Half of the driven-side rail of a gantry cutter; two are butted end to end, the second turned round.

- Datum: the butted end, on the centreline of the top face, which lies 895 mm above the floor. Distances run toward the free end.
- Posts below: 101.6 mm across the rail, at 0 (shared), 1,000, 2,000, 3,000 and 4,000. They are cut to suit.
- Four track bars on top, 101.6 wide and 1,020 long, centred at 510, 1,530, 2,550 and 3,570. Each has M6 screws at −450, −150, +150 and +450 from its centre, alternately 16 to the right and left, starting right.
- End stop: two M6 screws at 4,135, 24 either side.
- Limit cams, M5 pairs 24 apart, 17.3 below the top: centred at 2,745 on the right side and 4,061 on the left.
- Load: two guide blocks 1,000 apart, up to 1.6 kN on one. Sag between posts below 0.1 mm.
- 80 a year.

Sag decides the section. I lay a rectangular S235 tube flat, 120.65 wide by 88.9 high with 6.35 mm walls: I ≈ 3.0 × 10⁶ mm⁴. One block at mid-span, taken as a simple beam, gives 1,600 × 1,000³ / (48 × 210,000 × 3.0 × 10⁶) = 0.05 mm.

The width leaves a flat top under the 101.6 mm track bars. The tube's raw face isn't true enough for a guide, but the bars are levelled on it, so nothing here is milled.

The tube is sawn to 4,170 mm, which covers the last post and the end stop. It is welded to its posts first. The holes are then drilled and tapped in a jig, so that welding can't shift them. The 6.35 mm wall takes the M6 and M5 threads directly.

Both halves carry both pairs of cam holes. One pair stays unused on each, but there is only one part to make.

The part in build123d (millimetres):

```python
"""Girder."""

from functools import cache
from build123d import *

LIGHT = 4.76
MEDIUM = 6.35
PLATE = 12.7
CORNER = 1.5  # a tube's outside corner radius, in walls
RAIL_FROM, RAIL_LENGTH = -1490, 4170  # two lengths a side
RAIL_MIDS = [RAIL_FROM + RAIL_LENGTH / 2, RAIL_FROM + RAIL_LENGTH * 1.5]
GIRDER_HIGH = 88.9
TRACK, TRACK_WALL = 120.65, MEDIUM
SEAT_LONG = 1020
SEAT = PLATE
SEAT_SCREWS = [(16 * (-1) ** k, 300 * (k - 1.5)) for k in range(4)]
X_SEATS = [SEAT_LONG * (k - 3.5) for k in range(8)]
GIRDER_STOP = 2050
STOP, STOP_SCREWS = (63.5, 25.4, 69.85), (-24, 24)
BUFFER_LONG = 25
X_OVERRUN = 45
ANGLE_SCREWS = (-12, 12)
ANGLE_SCREW_Z = -36
CAM_LONG = 70
CAM_TOP = 6
CARRIAGE_FROM = -470
CARRIAGE_TO = 700
DRIVE_PLATE = 190
X_SWITCH = 868
X_RANGE = [round(RAIL_MIDS[0] - GIRDER_STOP + STOP[1] / 2 + BUFFER_LONG - CARRIAGE_FROM + LIGHT, 2), round(RAIL_MIDS[1] + GIRDER_STOP - STOP[1] / 2 - BUFFER_LONG - CARRIAGE_TO - DRIVE_PLATE - LIGHT, 2)]
CAMS = [round(mid - X_SWITCH - end + side * (X_OVERRUN - CAM_LONG / 2)) for mid, end, side in zip(RAIL_MIDS, X_RANGE, (-1, 1))]  # each from its girder's middle
HALF = TRACK / 2
UP = Rot(0, 0, 0)
XP = Rot(0, 90, 0)
XM = Rot(0, -90, 0)
CUT = Mode.SUBTRACT
UNDER_TOP = (Align.CENTER, Align.CENTER, Align.MAX)


def holes(points, way, d, depth):
    """Holes sunk at the points of a face that looks along way."""
    with Locations(*[Pos(*p) * way for p in points]):
        Cylinder(d / 2, depth, align=UNDER_TOP, mode=CUT)


def through(plane, x, y, z):
    return Plane((x, y, z), plane.x_dir, plane.z_dir)


def tube_section(w, h, wall):
    with BuildSketch() as section:
        RectangleRounded(w, h, CORNER * wall)
        RectangleRounded(w - 2 * wall, h - 2 * wall, (CORNER - 1) * wall, mode=CUT)
    return section.sketch


@cache
def make_girder():
    """y = 0 is the tube's middle: the butted end, the brief's datum, is at y = -2085 and the free end at +2085. z = 0 is the top face, +x the right side."""
    with BuildPart() as girder:
        extrude(through(Plane.ZX, 0, 0, -GIRDER_HIGH / 2) * tube_section(GIRDER_HIGH, TRACK, TRACK_WALL), RAIL_LENGTH / 2, both=True)
        holes([(u, mid + v - RAIL_LENGTH / 2, 0) for mid in X_SEATS if mid > 0 for u, v in SEAT_SCREWS], UP, 6, TRACK_WALL)
        holes([(u, GIRDER_STOP, 0) for u in STOP_SCREWS], UP, 6, TRACK_WALL)
        for cam, side, way in zip(CAMS, (1, -1), (XP, XM)):
            holes([(side * HALF, side * cam + v, SEAT + CAM_TOP + ANGLE_SCREW_Z) for v in ANGLE_SCREWS], way, 5, TRACK_WALL)
    return girder.part


result = make_girder()
```
